The side wall of a small tracked robot is 3 mm aluminium sheet, and a track pulley overhangs from it. Belt tension of up to 600 N acts 43.5 mm outside the wall, so we need a stiffener on the inside, 51 mm from the pulley's axis toward the middle of the robot. It stands on the floor and against the wall, which is flat up to 155 mm above the floor; the nearest equipment is 40 mm in from the wall. At two of the four places in each robot a belt-tensioning spring, 17 mm in diameter, passes straight through, with its axis 42 mm above the floor and 9.3 mm in from the wall. One part should suit all four, so we need 400 a year, for a bay that gets damp.

The wall bends because the belt pulls well outside it, so depth square to the wall helps most. A flat rib of 3 mm 5052 sheet, the wall's own alloy and thickness, welds to wall and floor and is coated with them. It is laser-cut, with no folds.

The rib is 30 mm deep up to 76 mm above the floor, well past the height of the pulley's axis. From there it tapers to 10 mm at its top, 152 mm up, as the bending falls off toward the wall's upper edge. A small cut at the bottom corner clears the seam between wall and floor.

The spring needs a notch, 21 mm high, which leaves 2 mm round the coils. It reaches 19.8 mm from the wall, so only 10 mm of rib bridges it. That is the weak section, and it lies at the axis's height.

The part in CadQuery (millimetres):

```python
"""Wall rib. Stiffens the wall beside a pulley, from the floor up to the shoulder. The track's spring passes through its notch.
X runs inward from the wall's inner face. Y runs up from 34 below the floor's upper face, which lies at DECK_Z."""

import cadquery as cq

BODY_Y = 178
FLOOR_Z = 32
WALL_T = 3
SKIN_T = 2
INNER_Y, DECK_Z = BODY_Y - WALL_T, FLOOR_Z + SKIN_T
RIB_DEEP = 30
RIB_KNEE = 110
RIB_TOP = 186
RIB_NOTCH = 21
BELT_BACK = 2.5
PULLEY_R = 59.5
PAD_T = 14
AXLE_Z = PULLEY_R + BELT_BACK + PAD_T
LINER_T = 1.5
LINER_PLAY = 0.3
SLIDER_T = 15
SLIDER_Y = INNER_Y - LINER_PLAY - LINER_T
JACK_OFF = INNER_Y - SLIDER_Y + SLIDER_T / 2


result = (
    cq.Workplane("XY")
    .polyline([(0, DECK_Z + 4), (4, DECK_Z), (RIB_DEEP, DECK_Z), (RIB_DEEP, RIB_KNEE), (RIB_DEEP / 3, RIB_TOP), (0, RIB_TOP)])
    .close()
    .extrude(WALL_T / 2, both=True)
    .pushPoints([(0, AXLE_Z)])
    .slot2D(2 * JACK_OFF + RIB_NOTCH, RIB_NOTCH)
    .cutThruAll()
)
```
